Three planet gears sit between an aluminium flange and this plate, which holds the far ends of their pins. Measure from the ends of the flange's three posts. The 4 mm pins, at 0°, 120° and 240° on 22.5 mm, stand out 2 mm and bring 400 N each at peak. The posts have M3 threads on 26 mm at 60°, 180° and 300°, and 2 mm dowels on 29 mm at 78°, 198° and 318° that also stand out 2 mm. A flanged ball bearing, 11 mm outside and 2.5 mm wide with a 12.2 × 0.6 mm flange at its far end, lies flush with the posts on the axis. The plate must pass a 35.15 mm gear bore, and another carrier turns 3.4 mm beyond the posts, with an 8.6 mm hub that reaches the bearing. 3,000 plates are made a year.

The plate has to return the pins' load to the posts. About the axis that is 400 × 11.25 / 14.5 = 310 N on each dowel, so the dowels carry it and the screws only clamp.

I turn it from 7075, 34.8 mm across to pass the gear and 3 mm thick, which leaves 0.4 mm to the other carrier. The screw heads are countersunk to stay inside that gap.

Pin and dowel holes are reamed 2.3 mm deep and go on narrower, so nothing can walk out. After the hole's lead-in and its own chamfer, a pin bears on 1.4 mm of wall: 400 / (4 × 1.4) = 71 MPa. The holes are slightly over size, because six pins must enter together. The central seat is stepped for the bearing's flange, which fixes its height.

CAD program (CadQuery, mm):

```python
"""Back plate. It stands on its far face, toward the other carrier; the posts' ends meet its top, at z = 3."""

import cadquery as cq

SEAM, EDGE, LEAD = 0.15, 0.2, 0.3  # chamfers: at a seam, on a free edge, into a fit
PIN_PRESS = 0.01
BOND = 0.02  # a seat is so much over what is bonded into it
DOWEL_D = 2
DOWEL_STOP = 1.7  # a dowel's through hole goes on so narrow
PLANETS, POSTS = (0, 120, 240), (60, 180, 300)  # angles of the planets' pins, and of the posts' screws
BACK_PLATE_D, BACK_PLATE_T = 34.8, 3  # passes through the ring gear, so the carrier is closed on the bench
POST_PCD = 26
POST_CSK = 6.8
POST_DOWEL_PCD = 29
POST_DOWELS = (78, 198, 318)
OUT_MODULE = 0.5
OUT_SUN = 18
OUT_PLANET = 27
OUT_NEEDLES = (4, 7, 7)
OUT_PIN_SEAT = 2.3
OUT_PIN_STOP = 3.4
LOWER_SUN_BEARING = (7, 11, 2.5)
SUN_FLANGE = (12.2, 0.6)
CLEAR = {2: 2.2, 2.5: 2.7, 3: 3.2}
OUT_CENTRES = OUT_MODULE * (OUT_SUN + OUT_PLANET) / 2
SUN_FLANGE_SEAT = BACK_PLATE_T - LOWER_SUN_BEARING[2] + SUN_FLANGE[1]

outer_r = BACK_PLATE_D / 2
flange_r = (SUN_FLANGE[0] + 0.4) / 2
bearing_r = (LOWER_SUN_BEARING[1] + BOND) / 2


def stepped_holes(body, diameter, angles, d, depth, drill, mouth):
    """Holes from the top that are drilled through and reamed only to depth, so that their pins can't walk out."""
    return (
        body.faces(">Z").workplane(origin=(0, 0, BACK_PLATE_T))
        .polarArray(diameter / 2, angles[0], 360, len(angles))
        .cboreHole(drill, d, depth)
        # each call's holes are the smallest so far
        .faces(">Z").edges(cq.selectors.RadiusNthSelector(0))
        .chamfer((mouth - d) / 2)
    )


plate = (
    cq.Workplane("XZ")
    .polyline([
        (outer_r - EDGE, 0),
        (outer_r, EDGE),
        (outer_r, BACK_PLATE_T - EDGE),
        (outer_r - EDGE, BACK_PLATE_T),
        (bearing_r, BACK_PLATE_T),
        (bearing_r, SUN_FLANGE_SEAT + EDGE),
        (bearing_r + EDGE, SUN_FLANGE_SEAT),
        (flange_r, SUN_FLANGE_SEAT),
        (flange_r, LEAD),
        (flange_r + LEAD, 0),
    ])
    .close()
    .revolve(360, (0, 0, 0), (0, 1, 0))
)
plate = stepped_holes(plate, 2 * OUT_CENTRES, PLANETS,
                      OUT_NEEDLES[0] + PIN_PRESS, OUT_PIN_SEAT, OUT_PIN_STOP, OUT_NEEDLES[0] + 2 * LEAD)
plate = stepped_holes(plate, POST_DOWEL_PCD, POST_DOWELS,
                      DOWEL_D + 2 * PIN_PRESS, OUT_PIN_SEAT, DOWEL_STOP, DOWEL_D + 2 * SEAM)
plate = (
    plate.faces("<Z").workplane(origin=(0, 0, 0))
    .polarArray(POST_PCD / 2, POSTS[0], 360, len(POSTS))
    .cskHole(CLEAR[3], POST_CSK, 90)
)

result = plate
```
